- Holds the free end of a car sun visor in the roof clip, and finishes the notch in the visor's edge where the clip reaches in.
- Datum: middle of the pin; x along it, y toward the visor's edge, z = 0 in the visor's seam.
- The roof clip takes a 9 mm pin, needs 33 mm clear length and lets go at 30 N.
- Notch: 48.7 mm wide, floor at y = −24.9, corner radius 14.5 mm, open at about y = +11.
- The visor is 24 mm thick there, with 10 mm edge radii, and is covered in soft cloth 1.5 mm thick whose edges must not show.
- A 15 mm hole in the notch's floor, centred on x = z = 0, leads to two catch ribs, one in each half of the body. Their edges lie 3.55 mm from the seam, and their far faces at y = −36.95.
- It is pushed in along y after the body is closed, and never comes out.
- Sun and −30 to +80 °C. Quantity: 100,000 a year.

The pin snaps in and out of a clip for years and the feet must spring, so the whole piece is one acetal moulding.

The pin is 9 mm across and bored 4.5 mm from both ends, which keeps its wall near that of the rest. The bores widen outward, so two slides can draw, and a 2 mm web stays in the middle. With 30 N at mid-span it sees about 30 × 33 / 4 / 67 = 3.7 MPa.

A U-shaped surround, 60 × 41.5 mm, laps the cloth by about 5.6 mm beyond the notch and hides its edges. It is hollow toward the visor, with walls of about 1.6 mm, and its inner opening is 33 mm wide at the seam.

Two feet, 11 mm wide and 2.4 mm thick, go in through the hole. Their 0.8 mm barbs hook 0.75 mm behind the ribs. Going in, each foot bends by that much over 15.4 mm, a strain of 1.5 × 2.4 × 0.75 / 15.4² = 1.1 %. The 2.2 mm between the feet gives them room to close.

CAD program (FreeCAD, mm):

```python
"""Clip pin. The pin and its U-shaped surround, which is hollow toward the body."""

import math

import FreeCAD as App
import Part
from FreeCAD import Vector

DRAFT = 1
HALF = 12
WALL = 2
PIN_D, PIN_BORE = 9, 4.5  # the pin snaps into the car's roof clip
SURROUND_W, SURROUND_Y, SURROUND_R = 60, (-30.5, 11), 20
WINDOW_W, WINDOW_Y, WINDOW_R = 33, -20, 9.5
SURROUND_HALF, SURROUND_EDGE, SURROUND_WALL = 12.7, 7, 1.6
FOOT_W, FOOT_Z, FOOT_Y, BARB = 11, (1.1, 3.5), -37, 0.8  # z: a foot's two faces

ORIGIN = Vector(0, 0, 0)
X, Y, Z = Vector(1, 0, 0), Vector(0, 1, 0), Vector(0, 0, 1)


def outline(corners, z):
    """A closed wire at height z, from right-angled corners (x, y, radius)."""
    points = [Vector(x, y, z) for x, y, _ in corners]
    edges, starts, ends = [], [], []
    for i, (_, _, r) in enumerate(corners):
        p = points[i]
        back = (points[i - 1] - p).normalize()
        ahead = (points[(i + 1) % len(points)] - p).normalize()
        starts.append(p + back * r)
        ends.append(p + ahead * r)
        if i:
            edges.append(Part.LineSegment(ends[i - 1], starts[i]).toShape())
        if r:
            middle = p + (back + ahead) * (r * (1 - math.sqrt(0.5)))
            edges.append(Part.Arc(starts[i], middle, ends[i]).toShape())
    edges.append(Part.LineSegment(ends[-1], starts[0]).toShape())
    return Part.Wire(edges)


def drafted(corners, height):
    """A prism up from XY that narrows by DRAFT; corners(inset) gives its section."""
    inset = height * math.tan(math.radians(DRAFT))
    return Part.makeLoft([outline(corners(0), 0), outline(corners(inset), height)], True, True)


def with_mirrored(shape, normal):
    return shape.fuse(shape.mirror(ORIGIN, normal))


def horseshoe(depth):
    """The upper half of the surround's form, so deep under its faces, running on past its outer edge."""
    far = SURROUND_W
    height = SURROUND_HALF - depth

    def corners(inset):
        d = depth + inset
        x, top = WINDOW_W / 2 + d, SURROUND_Y[1] - d
        bottom = WINDOW_Y - d
        r_top, r_bottom = SURROUND_EDGE + 0.7 - d, WINDOW_R + d
        return [
            (far, -far, 0), (far, top, 0),
            (x, top, r_top), (x, bottom, r_bottom),
            (-x, bottom, r_bottom), (-x, top, r_top),
            (-far, top, 0), (-far, -far, 0),
        ]

    body = drafted(corners, height)
    rim = []
    for edge in body.Edges:
        c = edge.CenterOfMass
        if c.z > height - 0.001 and max(abs(c.x), -c.y) < far - 1:
            rim.append(edge)
    return body.makeFillet(SURROUND_EDGE - depth, rim)


def clip_hollow():
    """The room inside the surround's right half; it widens outward."""
    right_half = Part.makeBox(
        SURROUND_W - 5, HALF - SURROUND_Y[0] + 1, SURROUND_HALF, Vector(0, SURROUND_Y[0] - 1, 0)
    )
    room = horseshoe(SURROUND_WALL - 0.3)
    room.rotate(ORIGIN, Z, 0.6)
    room.rotate(ORIGIN, Y, -0.6)
    room.translate(Vector(0, -0.3, -0.6))
    return with_mirrored(room.common(right_half), Z).removeSplitter()


def pin_bore():
    return Part.makeCone(PIN_BORE / 2, PIN_BORE / 2 + 0.6, SURROUND_W - 6, X, X)


def surround_corners(inset):
    side, low = SURROUND_W / 2 - inset, SURROUND_Y[0] + inset
    r = SURROUND_R - inset
    return [(-side, SURROUND_W, 0), (-side, low, r), (side, low, r), (side, SURROUND_W, 0)]


surround = drafted(surround_corners, SURROUND_HALF + 1)
pin_half = WINDOW_W / 2 + WALL
pin = Part.makeCylinder(PIN_D / 2, 2 * pin_half, Vector(-pin_half, 0, 0), X)

clip = with_mirrored(horseshoe(0).common(surround), Z).fuse(pin)
for tool in (clip_hollow(), pin_bore()):
    clip = clip.cut(tool).cut(tool.mirror(ORIGIN, X))

# two broad feet, whose barbs catch one in each core
inner, outer = FOOT_Z
foot_points = [
    (WINDOW_Y - 1, inner), (WINDOW_Y - 1, outer), (FOOT_Y, outer), (FOOT_Y, outer + BARB),
    (FOOT_Y - 0.8, outer + BARB), (FOOT_Y - 4, outer - 0.5), (FOOT_Y - 4, inner),
]
foot_wire = Part.makePolygon(
    [Vector(-FOOT_W / 2, y, z) for y, z in foot_points + foot_points[:1]]
)
foot = Part.Face(foot_wire).extrude(Vector(FOOT_W, 0, 0))

result = clip.multiFuse([foot, foot.mirror(ORIGIN, Z)]).removeSplitter()
Part.show(result)
```
